- The wearing foot of a pool cleaner. It slides on the floor, takes in dirty water and carries a loose flexible disc that turns round it.
- Datum: floor under the foot's centre, z up, front toward −x.
- Above: the body's rigid eight-sided flange, 118 mm across flats, z = 31.7 to 35.4 on the midline; draft thins it to 2.5 mm at the sides. A cover slides in over the fitted foot, with its inner edge at z = 37.5. Its skirt, of 74.8 mm inside radius, hangs to z = 30.3, and its clips lie outside y = ±63.2 and are pressed inward by about 1 mm to open it.
- Disc: 106 mm bore, hub 4 mm thick, underside near z = 9. It must turn freely, be held both ways, and come off by hand.
- Through the foot a 28.5 mm tube with a 32 mm ridge is pulled out downward and forward, on a line at 44° that crosses z = 38 above the centre. Ahead of it, on its lower end, come a soft diaphragm, 42 mm across its mouth, and a rigid 35.2 mm ring. When the ring reaches the foot's front wall, the tube has 3 mm of play a side.
- Flow 85 to 100 l/min through a 222 mm² valve. Water must still get in when the disc is sucked flat.
- 10 mm pebbles; vinyl floors; chlorine. The owner changes it without tools.
- 40,000 a year, plus spares.

The pad must stretch at both ends and not scratch, so it is TPU of 90 Shore A, in a polyether grade, as water breaks down the polyester ones. Its upper lip opens to 113 mm across flats and is pulled over the 118 mm flange, 2.5 mm a side. A chamfer helps it on. The 3.3 mm groove under the lip pinches the flange at front and rear; at the sides it has 0.8 mm of play, and the lip alone holds.

The disc turns on a 105 mm wall. The sole below and a block on each side above leave 5 mm for its 4 mm hub. The sole is 124 mm across, so it holds the disc, yet the disc can be worked over it.

Two runners, 5.5 mm wide, slide on the floor. Between them, front and rear reliefs about 62 × 7 mm give 870 mm², nearly four times the valve. Three windows in the rear wall add about 760 mm² above the disc. A front gate, 14 mm high and about 31 mm wide, clears the tube's ridge on its way out. The 35.2 mm ring would catch the gate's top by 0.8 mm on that line, so the tube is let down within its 3 mm of play; the diaphragm's soft mouth bends under. The disc's hub leaves at most 9.8 mm in front of the gate, so a 10 mm pebble has to lift the disc.

Side slides form track and tray, and a rear slide the windows. The soft lip is stripped off the core.

CAD program (FreeCAD, mm):

```python
"""Foot pad. A sole with two runners, the round track of the disc, and a tray whose lip is stretched over the body's flange."""

import math
import FreeCAD as App
import Part
from FreeCAD import Vector

DRAFT = 0.6
SLOPE = math.tan(math.radians(DRAFT))
FLANGE_FLATS = 118
FLANGE_Z = 31.7
FLANGE_T = 3.7
PAD_D, PAD_BORE, SOLE_D, SOLE_FLATS, SOLE_H = 105, 99, 124, 117, 8.8  # bore and sole
RUNNER_R = (54, 59.5)  # the sole stands on a runner at each side
RELIEF_W, RELIEF_H = 64, 7  # water and dirt get in between the runners at the front and the rear
GATE_W, GATE_Z = 31, 14  # a gap in the front wall takes the largest dirt in, and lets the diaphragm and its tube out
TRAY_FLATS, TRAY_Z, TRAY_TOP_Z = 124, 29.5, 37.2
TRAY_LIP_FLATS, TRAY_CHAMFER = 113, 1.1
BLOCK_W, BLOCK_Y, BLOCK_Z = 22, 59.5, 13.8
PAD_WINDOW_Y, PAD_WINDOW_Z, STRUT_Y, STRUT_W = 45, (14, 24.5), 21, 4.8
BAR_SIZE, BAR_Z = (16, 1.8), (16.4, 19.9)

ALONG_X = App.Rotation(Vector(1, 1, 1), 120)  # turns x to y, y to z and z to x


def turned(profile):
    """A polygon of (radius, height), revolved about z."""
    points = [Vector(r, 0, z) for r, z in profile]
    face = Part.Face(Part.makePolygon(points + points[:1]))
    return face.revolve(Vector(0, 0, 0), Vector(0, 0, 1), 360)


def octagon(flats, z):
    """A wire with flats across x and y."""
    radius = flats / 2 / math.cos(math.radians(22.5))
    angles = [math.radians(22.5 + 45 * i) for i in range(8)]
    points = [Vector(radius * math.cos(a), radius * math.sin(a), z) for a in angles]
    return Part.makePolygon(points + points[:1])


def octagon_prism(flats, z, height):
    return Part.Face(octagon(flats, z)).extrude(Vector(0, 0, height))


def trapezoid_prism(width, height, angle, length):
    """The base is centred on the origin, along x; the prism goes up z."""
    bottom = width / 2
    top = bottom - height / math.tan(math.radians(angle))
    points = [Vector(-bottom, 0, 0), Vector(bottom, 0, 0), Vector(top, height, 0), Vector(-top, height, 0)]
    return Part.Face(Part.makePolygon(points + points[:1])).extrude(Vector(0, 0, length))


def tapered_block(width, depth, length, taper):
    """A centred rectangle, extruded up z; a positive taper makes it narrower."""
    wires = []
    for z in (0, length):
        inset = z * math.tan(math.radians(taper))
        x, y = width / 2 - inset, depth / 2 - inset
        points = [Vector(-x, -y, z), Vector(x, -y, z), Vector(x, y, z), Vector(-x, y, z)]
        wires.append(Part.makePolygon(points + points[:1]))
    return Part.makeLoft(wires, True, True)


def pad_windows():
    """Three windows in the rear wall; each strut between them carries two short cross bars."""
    low, high = PAD_WINDOW_Z
    middle = (low + high) / 2
    windows = tapered_block(2 * PAD_WINDOW_Y, high - low, 42, -DRAFT)
    windows.Placement = App.Placement(Vector(15, 0, middle), ALONG_X)
    bars = []
    for y in (-STRUT_Y, STRUT_Y):
        strut = tapered_block(STRUT_W, high - low + 4, 42, DRAFT)
        strut.Placement = App.Placement(Vector(15, y, middle), ALONG_X)
        bars.append(strut)
        for z in BAR_Z:
            bar = tapered_block(*BAR_SIZE, 42, DRAFT)
            bar.Placement = App.Placement(Vector(15, y, z), ALONG_X)
            bars.append(bar)
    return windows.cut(bars)


def pad_pockets():
    pocket = tapered_block(BLOCK_W - 6, 4, FLANGE_Z - BLOCK_Z - 2, -1)
    y = (PAD_D + 4) / 2
    return Part.makeCompound([pocket.translated(Vector(0, side * y, BLOCK_Z + 3)) for side in (-1, 1)])


def pad_bore():
    """The way of the water: the room inside the runners and the wall, the two reliefs, and the gate in the front wall."""
    room = turned([(0, 0), (RUNNER_R[0], 0), (RUNNER_R[0] - 0.8, RELIEF_H - 1.5), (PAD_BORE / 2, RELIEF_H + 0.5), (PAD_BORE / 2 - FLANGE_Z * SLOPE, FLANGE_Z + 1), (0, FLANGE_Z + 1)])
    reach = SOLE_D / 2 + 2
    relief = trapezoid_prism(RELIEF_W, RELIEF_H, 75, 2 * reach)
    relief.Placement = App.Placement(Vector(-reach, 0, 0), ALONG_X)
    gate = trapezoid_prism(GATE_W + 1, GATE_Z, 86, reach)
    gate.Placement = App.Placement(Vector(-reach, 0, 0), ALONG_X)
    return room.multiFuse([relief, gate]).removeSplitter()


part = turned([(0, 0), (RUNNER_R[1], 0), (SOLE_D / 2, RELIEF_H + 0.3), (SOLE_D / 2, SOLE_H - 0.2), (PAD_D / 2, SOLE_H), (PAD_D / 2, TRAY_Z + 1), (0, TRAY_Z + 1)])
part = part.common(Part.makeBox(SOLE_FLATS, 2 * SOLE_D, 2 * TRAY_TOP_Z, Vector(-SOLE_FLATS / 2, -SOLE_D, -TRAY_TOP_Z)))

tray_height = TRAY_TOP_Z - TRAY_Z
tray_top_flats = TRAY_FLATS - 2 * tray_height * math.tan(math.radians(3))
tray = Part.makeLoft([octagon(TRAY_FLATS, TRAY_Z), octagon(tray_top_flats, TRAY_TOP_Z)], True, True)

block = trapezoid_prism(BLOCK_W + 0.4, BLOCK_Y - PAD_D / 2 + 2, 88, TRAY_Z - BLOCK_Z + 1)
block = block.translated(Vector(0, PAD_D / 2 - 2, BLOCK_Z))
part = part.multiFuse([tray, block, block.rotated(Vector(0, 0, 0), Vector(0, 0, 1), 180)]).removeSplitter()

part = part.cut(octagon_prism(FLANGE_FLATS + 0.2, FLANGE_Z + 0.2, FLANGE_T - 0.4))
part = part.cut(octagon_prism(TRAY_LIP_FLATS, FLANGE_Z + 1, 6))
chamfer = Part.makeLoft([octagon(TRAY_LIP_FLATS, TRAY_TOP_Z - TRAY_CHAMFER), octagon(TRAY_LIP_FLATS + 4 * TRAY_CHAMFER, TRAY_TOP_Z + TRAY_CHAMFER)], True, True)
part = part.cut(chamfer)
for tool in (pad_bore(), pad_windows(), pad_pockets()):
    part = part.cut(tool)

result = part.removeSplitter()
Part.show(result)
```
